- Front panel of a radio-controlled caravan trolley: it carries the start/stop button and the status lamp, and lies on a moulded ASA end cap.
- Datum: middle of the lower edge of the cap's flat bed, seen from outside, y up the bed.
- The bed is 79 mm wide and 59 mm high.
- A round post of the cap stands through the bed. Its outline there starts at y 18.8 and is 16.6 mm wide at y 36.8 and 22 mm wide at y 57.5.
- Button: M12 thread, at 22 mm right, y 15, clamped by a nut, with a 14.4 mm seal under its flange.
- Lamp: 5 mm body, at 22 mm left, y 15, glued in.
- Behind button and lamp the bed has a round opening each, about 19 mm wide, centred at 22 mm right and left, y 14.2.
- Rain, sun and thumb pressure.
- 2,000 a year.

This is a flat piece with two holes and a notch, so it needs no mould of its own: a steel-rule die cuts it from 1.5 mm sheet in one stroke. ASA stands the weather and is the same plastic as the cap it is glued to.

At 75 x 56 mm it leaves about 2 mm at each side of the bed and 1.5 mm at top and bottom, so it drops in without trimming. The corners have a 2 mm radius. The notch follows the post with 0.36 to 0.83 mm of play on each flank and is open at the top. Below it, a band of about 16 mm joins the two halves.

The holes are 12.2 mm for the button and 5.1 mm for the lamp. The button's seal needs a flat ring 14.4 mm wide, which the sheet gives all round its hole.

CAD program (CadQuery, mm):

```python
"""Control panel."""

from math import atan2, degrees, radians, sin, sqrt
import cadquery as cq

PANEL_TOP, PANEL_FOOT = (21, 157), (32, 99)
PANEL_LEAN = degrees(atan2(PANEL_FOOT[0] - PANEL_TOP[0], PANEL_TOP[1] - PANEL_FOOT[1]))
PANEL_W, PANEL_H, PANEL_T, PANEL_MARGIN = 75, 56, 1.5, 1.5
NOSE_BOSS_X, NOSE_BOSS_R = 16.5, 12
CONTROL_Y = 22
CONTROL_UP = 15
FRONT_HOLES = ((CONTROL_Y, 12.2), (-CONTROL_Y, 5.1))


def panel(holes):
    """A panel with its notch round the cap's post; holes: (x, diameter)."""
    top, lean = PANEL_MARGIN + PANEL_H, sin(radians(PANEL_LEAN))
    tip = (PANEL_FOOT[0] - NOSE_BOSS_X - NOSE_BOSS_R) / lean
    flank = lambda y: (sqrt(NOSE_BOSS_R ** 2 - (NOSE_BOSS_R - (y - tip) * lean) ** 2) + 0.6, y)
    low, middle, high = flank(tip + 4), flank(tip + 18), flank(top + 1)
    notch = (
        cq.Workplane("XY")
        .moveTo(*low)
        .threePointArc(middle, high)
        .lineTo(-high[0], high[1])
        .threePointArc((-middle[0], middle[1]), (-low[0], low[1]))
        .threePointArc((0, tip - 0.8), low)
        .close()
        .extrude(PANEL_T)
    )
    body = (
        cq.Workplane("XY")
        .center(0, PANEL_MARGIN + PANEL_H / 2)
        .rect(PANEL_W, PANEL_H)
        .extrude(PANEL_T)
        .edges("|Z")
        .fillet(2)
        .cut(notch)
    )
    for x, d in holes:
        body = body.cut(cq.Workplane("XY").moveTo(x, CONTROL_UP).circle(d / 2).extrude(PANEL_T))
    return body


result = panel(FRONT_HOLES)
```
